Both arms of a tow bar turn on this vertical bolt, and its head is also what a latch catches when the bar is stowed upright. Heights are from the head's seating face.

Below it lie a 3 mm washer, two 8 mm flanges, the yoke from 22.3 to 64.7 mm, two more flanges down to 84 mm, a 3 mm washer and an M16 locknut 16 mm high. Flange bushes have 20.1 mm bores and, on the side toward the yoke, 1.5 mm collars that lie in the stack, and the yoke's hole is 20.2 mm. The stack has 0.6 mm of play, which the nut must close.

Above it, in storage, a 5 mm plate stands from 6.5 to 11.5 mm, with a vee rounded to 11.45 mm radius. A 3 mm latch lies against its far side, with a window 29 mm wide, and carries the arms.

Pull is 17.8 kN, shared evenly by the four flanges. Outdoors; 3,000 a year.

The pull bends the bolt at the yoke's faces: 4,450 N at 5.8 mm and again at 15.3 mm make 94 N·m, or 121 MPa on 19.94 mm. 42CrMo4, turned from bar and zinc-plated, has ample margin.

The plain shank ends at 81.6 mm and the cone below it at 82.8 mm, still inside the last flange once the play is closed. The nut therefore clamps the stack and not the bolt's own shoulder. The cone leads the bolt through the bushes.

A 30 mm collar bears on the washer. Above it a 22.4 mm waist, from 6 to 12 mm, drops into the vee with little play. The head then widens to 27 mm, which still passes the latch's window. That slope is a dovetail: the arms' weight on it pulls the latch toward the plate.

A wrench on the outside would need flats on these working faces, so the drive is a 12 mm hexagon socket, broached into the top.

CAD program (CadQuery, mm):

```python
"""Yaw bolt. The top of its head is a dovetail, so that the arms' weight draws the storage latch shut."""

import math

import cadquery as cq

BOLT = 20
BOLT_HEAD = 30
HEAD_HIGH = 22
HEAD_BASE = 3.5
KNOB_D = 27
WAIST_D, WAIST_FROM, WAIST_TO, KEY, KEY_DEEP, YAW_THREAD, YAW_END = 22.4, 6, 12, 12, 10, 16, 25.7
WASHER = 3
THRUST = 1.5
CROWN_R = 22
CUT_Z = -24
FLANGE_T = 8

FLANGE_Z = (CROWN_R - CUT_Z) / 2  # from the yoke's middle to the inner flanges; each arm goes on with 0.6 of play, which the nut draws shut
STACK = FLANGE_Z + THRUST + 2 * FLANGE_T
YAW_SHANK = WASHER + 2 * STACK - 1.2  # ends inside the lowest flange, so that the nut squeezes the bushes' collars
KNOB = [(KNOB_D / 2 - 0.5, HEAD_HIGH), (KNOB_D / 2, HEAD_HIGH - 0.5), (KNOB_D / 2, HEAD_HIGH - 1.5), (WAIST_D / 2, WAIST_TO), (WAIST_D / 2, WAIST_FROM), (BOLT_HEAD / 2, HEAD_BASE)]
YAW_STEM = [(BOLT_HEAD / 2, 0), (BOLT / 2 - 0.03, 0), (BOLT / 2 - 0.03, 1.2 - YAW_SHANK), (YAW_THREAD / 2, -YAW_SHANK), (YAW_THREAD / 2 - 1.5, -YAW_SHANK), (YAW_THREAD / 2 - 1.5, -YAW_SHANK - 3),
            (YAW_THREAD / 2, -YAW_SHANK - 3), (YAW_THREAD / 2, 1.2 - YAW_SHANK - YAW_END), (YAW_THREAD / 2 - 1.2, -YAW_SHANK - YAW_END)]

bolt = (
    cq.Workplane("XZ")
    .polyline([(0, HEAD_HIGH), *KNOB, *YAW_STEM, (0, -YAW_SHANK - YAW_END)])
    .close()
    .revolve(360, (0, 0, 0), (0, 1, 0))
)

head_top = cq.Workplane("XY", origin=(0, 0, HEAD_HIGH))
hole = head_top.circle(KEY / 2 - 0.1).extrude(-KEY_DEEP - 3)
socket = (
    cq.Workplane("XY", origin=(0, 0, HEAD_HIGH))
    .polygon(6, KEY / math.cos(math.pi / 6))
    .extrude(-KEY_DEEP)
)

result = bolt.cut(hole).cut(socket)
```
